This part is the base of a 70 kg indoor robot; everything stands on it. 2,000 a year.

Datum: robot axis, y rearward, top face 39 mm above the floor.
- Drive wheels 140 x 44 at x ±172, axles 31 above the top face, moving 16 down and 15 up. Their axle clamps, 34 x 48 at x ±131, dip into the plate at full droop. Wheels and clamps are fitted from below.
- Vertical 12 mm guide rods at (±131, ±40), M6 in their feet, located closely.
- Casters at y −160 and 180, sweeping 116 mm, up to 400 N each. Bridge screws M5: x ±85, y ±149 and ±175.
- Pillars M10: (±78, ±196).
- Battery spacers M6: x ±79, y −53 and 133.
- Roll-bar blocks M5: x ±69, y 95 and 121.
- Skirts, M4 from below: (±140, ±178), (±215, ±75). Their tabs, 18 mm wide, lie under the plate and run outward along y. They thicken on the way: from 5 mm beyond the screws they rise above the plate's underside, by up to 0.4 mm, and need notches there.
- 60 mm fan at (−140, −113), M4 on a 50 square.
- Sensor noses, 16 mm: (±110, ±191), M4 18 mm inward.
- Housing: inside radius 241.

Most of this part is holes in one plane, so it is a flat steel disc, 476 mm across, laser-cut and powder coated. Steel also puts weight low down, where it steadies the robot.

It is 8 mm thick. That gives the M4 to M6 screws their threads in the plate itself, and leaves 5 mm under the rods' seats. These seats are 12 mm across and 3 mm deep, milled in one set-up, because the rods must stand true to each other and a screw in a clearance hole would not locate them. The tapping holes are drilled in the same set-up, as 3.3 mm for M4 is too small to laser cleanly through 8 mm. Seats and threads are masked from the powder: the rods have only 0.08 mm of play in their seats, and a coat on the walls takes up more.

Wheel openings of 54 x 146 mm leave 5 mm beside each tyre. Openings of 44 x 58 mm let the axle clamps through. Caster wells are 126 mm across for a 116 mm sweep. The rear one would break through the rim, so it is cut open to the edge. Air enters by a 54 mm hole under the fan and leaves by three slots at the opposite corner.

CAD program (build123d, mm):

```python
"""Floor plate, drawn with its underside at z = 0; the top face, the brief's datum, is at z = 8."""

import math
from build123d import *

WHEEL_D, WHEEL_W, WHEEL_X = 140, 44, 172
CASTER_YS = (-160, 180)
CLEAR = {3: 3.4, 4: 4.5, 5: 5.5, 6: 6.6, 8: 9, 10: 11}  # ISO 273, medium
TAB_W = 18
SKIRT_TABS = ((140, 178), (215, 75))
FLOOR_Z, FLOOR_T, FLOOR_R = 31, 8, 238
FLOOR_TOP = FLOOR_Z + FLOOR_T
PILLAR_X = 78
PILLAR_Y = 196
CASTER_WELL_D = 126
BRIDGE_SCREW = (85, 13)
BRIDGE_Y = 162
ROD_D = 12
ROD_X = 131
ROD_Y = 40
FOOT_SEAT_DEPTH = 3
CARRIER_W = 34
CAP_L = 48
BAR_Y = 108
BLOCK_X = 69
BLOCK_SCREW_Y = 13
BOX_Y = 40
BOX_SCREW = (79, 93)
FAN_HOLES = 50
FAN_AT = (-140, -113)
FAN_INLET_D = 54
CLIFF_R = 220
CLIFF_ANGLE = 30
CLIFF_EAR_Y = 18
CLIFF_NOSE_D = 16
SIDES = (-1, 1)
CORNERS = [(sx, sy) for sx in SIDES for sy in SIDES]


def slope(degrees):
    return math.tan(math.radians(degrees))


def four(x, y):
    return [(sx * x, sy * y) for sx, sy in CORNERS]


def pair(x, y):
    return [(sx * x, y) for sx in SIDES]


def level(z):
    return Plane.XY.offset(z)


def rounds(plane, spots, d, length, draft=0):
    """Round bosses or holes that stand on a plane; draft widens them."""
    way, far_d = plane.z_dir * math.copysign(1, length), d + 2 * abs(length) * slope(draft)
    seats = [Plane(plane.from_local_coords(spot), x_dir=plane.x_dir, z_dir=way) for spot in spots]
    return [Solid.make_cone(d / 2, far_d / 2, abs(length), seat) if draft else Solid.make_cylinder(d / 2, abs(length), seat) for seat in seats]


def holes(plane, spots, d, depth, draft=0):
    add(rounds(plane, spots, d, depth, draft), mode=Mode.SUBTRACT)


def skirt_screws(way):
    return [spot for x, y in SKIRT_TABS for spot in pair(x, way * y)]


def circles(spots, d):
    with Locations(*spots):
        Circle(d / 2, mode=Mode.SUBTRACT)


def shifted(spots, dx, dy):
    return [(x + dx, y + dy) for x, y in spots]


def tab_notches(x, y):
    with Locations(*four(x, y + 27)):
        RectangleRounded(TAB_W + 4, 42, 2, mode=Mode.SUBTRACT)


BRIDGE_SCREWS = [spot for side in SIDES for spot in shifted(four(*BRIDGE_SCREW), 0, side * BRIDGE_Y)]
FAN_SCREWS = four(FAN_HOLES / 2, FAN_HOLES / 2)
CLIFFS = [Rot(0, 0, 90 * (1 - sy) - sx * sy * CLIFF_ANGLE) * Pos(0, CLIFF_R, FLOOR_TOP) for sx, sy in CORNERS]
CLIFF_PORTS, CLIFF_SCREWS = ([tuple((place * Pos(0, y)).position)[:2] for place in CLIFFS] for y in (0, -CLIFF_EAR_Y))
SKIRT_SCREWS = skirt_screws(-1) + skirt_screws(1)
BOX_SCREWS = shifted(four(*BOX_SCREW), 0, BOX_Y)
BLOCK_SCREWS = shifted(four(BLOCK_X, BLOCK_SCREW_Y), 0, BAR_Y)
milled = True

with BuildPart() as part:
    with BuildSketch():
        Circle(FLOOR_R)
        with Locations(*pair(WHEEL_X, 0)):
            RectangleRounded(WHEEL_W + 10, WHEEL_D + 6, 10, mode=Mode.SUBTRACT)
        # Hub motor and axle cap come out downward
        with Locations(*pair(ROD_X, 0)):
            RectangleRounded(CARRIER_W + 10, CAP_L + 10, 5, mode=Mode.SUBTRACT)
        circles([(0, y) for y in CASTER_YS], CASTER_WELL_D)
        with Locations((0, CASTER_YS[1])):
            Rectangle(CASTER_WELL_D, CASTER_WELL_D, align=(Align.CENTER, Align.MIN), mode=Mode.SUBTRACT)
        # Air comes in under the fan and leaves at the opposite corner
        circles([FAN_AT], FAN_INLET_D)
        with Locations((-FAN_AT[0], -FAN_AT[1])), GridLocations(0, 16, 1, 3):
            SlotOverall(38, 8, mode=Mode.SUBTRACT)
        circles(CLIFF_PORTS, CLIFF_NOSE_D + 0.5)
        for tab in SKIRT_TABS:
            tab_notches(*tab)
        circles(four(PILLAR_X, PILLAR_Y), CLEAR[10])
        circles(four(ROD_X, ROD_Y), CLEAR[6])
        circles(BOX_SCREWS, 6)
        circles(BRIDGE_SCREWS + BLOCK_SCREWS, 5)
        circles(SKIRT_SCREWS + CLIFF_SCREWS + shifted(FAN_SCREWS, *FAN_AT), 4)
    extrude(amount=FLOOR_T)
    if milled:
        holes(level(FLOOR_T), four(ROD_X, ROD_Y), ROD_D, -FOOT_SEAT_DEPTH)

result = part.part
```
